Under each motor of a spraying drone, a speed controller gives its heat to a cast aluminium deck above it. Something must fill the gap between them.

- The deck's contact face: flat, round, 46 mm in diameter, painted. Round it the deck rises away.
- The controller's face lies 1.0 mm below it, on a 1.6 mm FR4 board held by four M3 screws on a 44 mm radius.
- In hover the controller passes 33 A at 51.8 V, or 1.7 kW. At a usual loss of 3% it gives off about 50 W.
- Both faces vary by a tenth or two from one casting and board to the next.
- The controller carries 51.8 V, so the filler must insulate.
- It goes in from below and must stay up by itself until the controller is fitted.
- Constant vibration; it must not run or dry out.
- Six per drone, 120,000 a year.

Paste would fill the gap too, but it can run under vibration and has to be metered onto a face that points downward. A soft silicone pad stays where it is put, insulates, and sticks to the deck by its own tack. It must be a heat-conducting grade, of 3 W/m·K or more: even at its full thickness the 50 W then cost about 14 °C, where plain silicone, at 0.2 W/m·K, would cost some 200 °C.

I make it 1.25 mm thick for a 1.0 mm gap. The 0.25 mm of squeeze, 20%, takes up the tenth or two that castings and boards vary by. It does bend the board a little. A soft pad needs about 0.05 MPa for 20%, or 75 N over its face, and the board, held only at its four screws, gives about 1 mm for 90 N. So at first the board bows by some 0.2 mm and the pad stays about 1.2 mm thick; as the rubber settles, the board flattens again. The bow stresses the board by less than 10 MPa, and FR4 bears some 300.

The pad is 44 mm across on a 46 mm face. That leaves 1 mm all round for placing it by hand, and still gives about 1,500 mm² of contact. The rubber keeps its volume, so at the full 20% it spreads to 49 mm, 1.6 mm past the face's edge. There the deck rises away, and the rim of rubber does no harm. A plain disc has no wrong way round and is cut from sheet on a steel-rule die.

CAD program (build123d, mm):

```python
"""Thermal pad."""

import math
from build123d import *

def tan(degrees):
    return math.tan(math.radians(degrees))


DRAFT = 1.2
UP = (0, 0, 1)
PAD_D = 44
PAD_T = 1.25


def point(place, *xyz):
    return (place * Pos(*xyz)).position


def way(place, *xyz):
    return (point(place, *xyz) - place.position).normalized()


def outline(points, radius=0, plane=Plane.XY):
    """A polygon with rounded corners."""
    turn = sum(a[0] * b[1] - a[1] * b[0] for a, b in zip(points, points[1:] + points[:1]))
    with BuildSketch(plane) as sketch:
        Polygon(*(points if turn > 0 else points[::-1]), align=None)
        if radius:
            fillet(sketch.vertices(), radius)
    return sketch.sketch


def turned(profile, place=Location(), mode=Mode.ADD):
    """Revolves (radius, height) points about the z axis of a place."""
    revolve(place * outline(profile, plane=Plane.XZ), Axis(place.position, way(place, *UP)), mode=mode)


def boss(place, d, height, draft=DRAFT, mode=Mode.ADD):
    """A round boss or cored hole that narrows along z."""
    turned([(0, 0), (d / 2, 0), (d / 2 - abs(height) * tan(draft), height), (0, height)], place, mode)


with BuildPart() as pad:
    boss(Location(), PAD_D, PAD_T, 0)

result = pad.part
```
